Background: the foot plate of a sewing table rocks between two screws, one at each side, which also set its side play.

Distances run outward from the plate's side face:
- The face has a 90 degree conical seat, 8 mm across at its mouth, with a 3 mm hole at its bottom.
- A cast-iron boss begins at 6 mm and is 18 mm long, tapped M12 x 1.75 right through.
- An M12 nut, 6 mm high, locks the screw against the boss's outer face.
- The screw is turned from outside with a screwdriver while the nut is tightened.
- Radial load is up to 620 N; the plate rocks through 18 degrees, greased but unsealed.

Quantity: 40,000 a year.

The screw is bearing and adjuster in one, so its end is a 90 degree cone that matches the seat. A 2 mm flat on the tip stays clear in the 3 mm hole, and the load rests on the cone's flank.

Length adds up from the neighbours: 3 mm in the seat, 6 mm of gap, 18 mm of boss, 6 mm of nut and 5 mm standing out, 38 mm in all. The projecting end has a slot 2 mm wide and 2.5 mm deep.

With the load at most 8.5 mm from the boss, the thread's core sees 620 x 8.5 / 94 = 56 MPa, so M12 has plenty in hand. Wear matters more. I turn the screw from 16MnCr5, case-harden only the point 1 mm deep and grind it. The thread stays soft and tough.

CAD program (CadQuery, mm):

```python
"""Pivot screw. Its tip is at z = 0, 3 mm inside the plate's side face; outward is -Z."""

import cadquery as cq

TIP_D = 2
SCREW_D = 12
PIVOT_L = 38
SLOT_W = 2
SLOT_DEPTH = 2.5

PIVOT_PROFILE = [(0, 0), (TIP_D / 2, 0), (SCREW_D / 2, (TIP_D - SCREW_D) / 2), (SCREW_D / 2, 1.2 - PIVOT_L), (SCREW_D / 2 - 1.2, -PIVOT_L), (0, -PIVOT_L)]

screw = cq.Workplane("XZ").polyline(PIVOT_PROFILE).close().revolve(360, (0, 0), (0, 1))

driver_slot = (
    cq.Workplane("XY", origin=(0, 0, -PIVOT_L))
    .rect(2 * SCREW_D, SLOT_W)
    .extrude(SLOT_DEPTH)
)

result = screw.cut(driver_slot)
```
